In a powered prosthetic elbow, this part carries the torque from the joint's axle to the forearm: up to 56 N m with the elbow locked and 216 N hung 245 mm away. The datum is the axle's end face, with x along the forearm and z toward its top. The axle has a 10 mm pilot 4.6 mm long, six M4 screws on a 17 mm circle and three 3 mm dowels, standing 4.6 mm proud, on an 18.5 mm circle. The fixed housing reaches 1.0 mm out, with a 34.5 mm opening round the axle. The motor bracket's face lies 1.6 mm out, at x 80 to 91 and z −26.5 to 1.5, with M3 threads at x 86.5, z −4.5, −12.5 and −20.5. The forearm's plastic shell, which carries the hand, has rails 0.15 mm clear of this part's edges, from x 48 to 91 along the top and from x 24 to 91 along the bottom. A cheek of 26 mm radius closes over everything at 7.4 mm, including 2.2 mm screw heads. A brake at x 59.5, z −13.7 is adjusted from outside by a pin 6.5 mm off its centre. A ribbon cable 3.8 mm wide comes out on a guide blade 6.4 × 1.6 mm, 24 mm from the axis and 27.5° below x, and goes back in near x 38. Five a year.

The whole locked torque passes through this one plate, so it is milled from 7075 aluminium. A 28 mm boss, 1.6 mm high, reaches through the housing's opening to the axle, while the rest of the 3.4 mm plate runs 0.6 mm clear of the housing.

Dowels take the torque and the screws only clamp: 56 / (3 × 0.00925) = 2 kN on each dowel, or 146 MPa over its 4.6 mm in the strap. Their holes are reamed together with the axle's, so that all three share the load.

Round the axle the plate has a 20 mm radius; the arm is 25 mm high. Three 9 mm windows lie on its middle line, where bending is least. The first passes the ribbon back inside, the other two reach the brake's setting ring. An 8 mm hole near the axle lets the cable guide through, with an M2.5 thread beside it. Stress at the neck and the first window is about 150 MPa. Two countersunk M3 screws fix the far end, with a plain hole between them for a third from outside. The two only hold the motor bracket: the hung load would put 216 × 158.5 / 16 = 2.1 kN on each, so it comes in through the shell's rails on the arm's edges.

The model, in CadQuery:

```python
"""Outer strap. y points outward along the axle from the elbow's middle; the axle's end face, the brief's datum, lies at y = 24."""

import math
import cadquery as cq

CLEARANCES = {2: 2.4, 2.5: 2.9, 3: 3.4, 4: 4.5}
CSK = 2.24  # head of an ISO 10642 screw, in diameters
PRESS = 0.02


def polar(r, angle, centre=(0, 0)):
    return centre[0] + r * math.cos(math.radians(angle)), centre[1] + r * math.sin(math.radians(angle))


def circle_of(count, r, first=0, centre=(0, 0)):
    return [polar(r, first + k * 360 / count, centre) for k in range(count)]


CUP_SCREWS = circle_of(6, 8.5)
CUP_DOWELS, CUP_DOWEL = circle_of(3, 9.25, 30), (3, 20)  # they take the locked elbow's 56 N m from the reduction gear's cup, behind the axle's flange, to the strap, 2 kN each
MAIN_BEARING = (25, 37, 7)
MAIN_Y = 17
GUIDE_AT = -27.5
GUIDE_R = (22.6, 24.2)
GUIDE_SCREW_R = 17
GUIDE_HOLE_D = 8
STRAP_Y, STRAP = 25.6, 3.4
MAIN_OUT = MAIN_Y + MAIN_BEARING[2]
AXLE_PILOT_D = 10
STRAP_R = 20
STRAP_Z = (-25, 0)
STRAP_NECK = 24
STRAP_WINDOWS = (38, 52, 66)
STRAP_WINDOW_D = 9
BULKHEAD_X = (80, 91)
STRAP_MIDDLE, BOLT_X = sum(STRAP_Z) / 2, 86.5
STRAP_SCREWS = [(BOLT_X, STRAP_MIDDLE + z) for z in (-8, 8)]


def tangent(z, way):
    """Where the line from the neck's corner at z touches the strap's round end."""
    return polar(STRAP_R, math.degrees(math.atan2(z, STRAP_NECK) + way * math.acos(STRAP_R / math.hypot(STRAP_NECK, z))))


low, high = STRAP_Z

strap = (
    cq.Workplane("XZ", origin=(0, STRAP_Y, 0))
    .moveTo(*tangent(high, 1))
    .threePointArc((-STRAP_R, 0), tangent(low, -1))
    .lineTo(STRAP_NECK, low)
    .lineTo(BULKHEAD_X[1], low)
    .lineTo(BULKHEAD_X[1], high)
    .lineTo(STRAP_NECK, high)
    .close()
    .extrude(-STRAP)
    # a radius in the inside corner
    .edges(cq.selectors.NearestToPointSelector((STRAP_NECK, STRAP_Y + STRAP / 2, high)))
    .fillet(5)
)

boss = cq.Workplane("XZ", origin=(0, MAIN_OUT, 0)).circle(28 / 2).extrude(MAIN_OUT - STRAP_Y)

# through holes, drilled outward from the axle's end face
inner_face = cq.Workplane("XZ", origin=(0, MAIN_OUT, 0))
result = (
    strap.union(boss)
    .copyWorkplane(inner_face)
    .pushPoints([(x, STRAP_MIDDLE) for x in STRAP_WINDOWS])
    .hole(STRAP_WINDOW_D)
    .copyWorkplane(inner_face)
    .pushPoints(CUP_SCREWS)
    .hole(4.3)
    .copyWorkplane(inner_face)
    .pushPoints([(0, 0)])
    .hole(AXLE_PILOT_D)
    .copyWorkplane(inner_face)
    .pushPoints(CUP_DOWELS)
    .hole(CUP_DOWEL[0] - PRESS)  # one pass through strap, axle and the gear's cup
    .copyWorkplane(inner_face)
    .pushPoints([(BOLT_X, STRAP_MIDDLE)])
    .hole(CLEARANCES[3])
    .copyWorkplane(inner_face)
    .pushPoints([polar(GUIDE_R[1], GUIDE_AT)])
    .hole(GUIDE_HOLE_D)
    .copyWorkplane(inner_face)
    .pushPoints([polar(GUIDE_SCREW_R, GUIDE_AT)])
    .hole(2.5)  # tapped M2.5
)

# countersunk screws, from the outer face
result = (
    result.copyWorkplane(cq.Workplane("ZX", origin=(0, STRAP_Y + STRAP, 0)))
    .pushPoints([(z, x) for x, z in STRAP_SCREWS])
    .cskHole(CLEARANCES[3], round(CSK * 3, 2), 90)
)
```
